- Soft edge round one end of a driverless robot. A touch from ahead must close a contact ribbon inside.
- Datum: outer face of the chassis rim, 46 mm above the ground. In plan: R1090 over 15.7 degrees each side of the middle, then R140 corners.
- On the rim sits an aluminium rail of T section: neck 20 mm high and 2.5 deep, head 26 mm high and 2 thick. On each corner it ends where the rim faces 74 degrees off straight ahead.
- The ribbon, 16 x 4 mm, lies on the rail's head and ends at 64 degrees, measured likewise.
- The body skin stands 10 mm out from the rim and starts 68 mm above the ground. The chassis underside is at 25 mm.
- It must come off by hand for service. Wet floors, scuffs.
- 2,000 a year.

It has to yield, spring back and be pulled over a rail, so it is rubber: EPDM, compression moulded, with walls of 2.5 mm that thin to 1.6 mm at the two grooves between the face's ribs. Its two lips stretch over the rail's head and hook 3 mm behind it, without screws or glue.

The profile is 40 mm high and stands 15 mm out from the rim, 5 mm ahead of the skin, so the bumper is touched first. Three rounded ribs make up the face.

Inside, a rib 3 mm wide at its tip runs along the middle, 0.3 mm from the ribbon. Even a light push therefore presses on a narrow line instead of spreading over the ribbon.

On each corner the bumper runs on to 78 degrees off straight ahead. The hollow stops one degree earlier, which leaves closed ends about 2.4 mm thick against water.

The part in CadQuery (millimetres):

```python
"""Bumper. The front faces -y. At the middle the rim's face lies at y = -560; z = 0 is 46 above the ground."""

import math
import cadquery as cq

HALF_W, NOSE, END_R, CORNER_R = 407, 570, 1100, 150
CORNER_X = HALF_W - CORNER_R
END_ANGLE = math.degrees(math.asin(CORNER_X / (END_R - CORNER_R)))
CORNER_Y = (END_R - CORNER_R) * math.cos(math.radians(END_ANGLE)) - (END_R - NOSE)
RIM_INSET = 10
BUMPER_H = 40
BUMPER_T = 15
BUMPER_WALL = 2.5
BUMPER_RIB = 3
BUMPER_ANGLE = 78
EDGE_NECK = (20, 2.5)
EDGE_HEAD = (26, 2)
RIBBON = (16, 4)
STRIKER_W, STRIKER_GAP = 3, 0.3  # the rib inside the bumper that presses the ribbon


def bend(section, centre, radius, start, angle):
    """Revolves a section about an upright axis, from an angle off straight ahead."""
    rim_r = radius - RIM_INSET
    return (
        cq.Workplane("XZ", origin=(rim_r, 0, 0))
        .placeSketch(section)
        .revolve(angle, (-rim_r, 0), (-rim_r, 1))
        .rotate((0, 0, 0), (0, 0, 1), start - 90)
        .translate(centre)
    )


def round_the_nose(section, angle):
    """Sweeps a section of (distance out from the rim, height) round the front end, to that angle off straight ahead on each corner."""
    bow = bend(section, (0, END_R - NOSE, 0), END_R, -END_ANGLE, 2 * END_ANGLE)
    corner = bend(section, (CORNER_X, -CORNER_Y, 0), CORNER_R, END_ANGLE, angle - END_ANGLE)
    return bow.union(corner).union(corner.mirror("YZ"))


def bumper_section(wall=0):
    """Three ribs; with a wall, the hollow behind them, with its mouth and the striker."""
    half, root, rib = BUMPER_H / 2 - wall, BUMPER_T - BUMPER_RIB - wall, BUMPER_H / 6
    back = EDGE_NECK[1] if wall else 0
    section = (
        cq.Sketch()
        .segment((root, half), (back, half))
        .segment((back, half), (back, -half))
        .segment((back, -half), (root, -half))
    )
    for a, b in ((-half, -rib), (-rib, rib), (rib, half)):
        section = section.arc((root, a), (root + BUMPER_RIB, (a + b) / 2), (root, b))
    section = section.assemble()
    if wall:
        tip, w = back + EDGE_HEAD[1] + RIBBON[1] + STRIKER_GAP, STRIKER_W / 2
        striker = [(tip, -w), (BUMPER_T, -w - 0.5), (BUMPER_T, w + 0.5), (tip, w), (tip, -w)]
        section = section.rect(2 * back, EDGE_NECK[0]).polygon(striker, mode="s").clean()
    return section


result = round_the_nose(bumper_section(), BUMPER_ANGLE).cut(
    round_the_nose(bumper_section(BUMPER_WALL), BUMPER_ANGLE - 1)
)
```
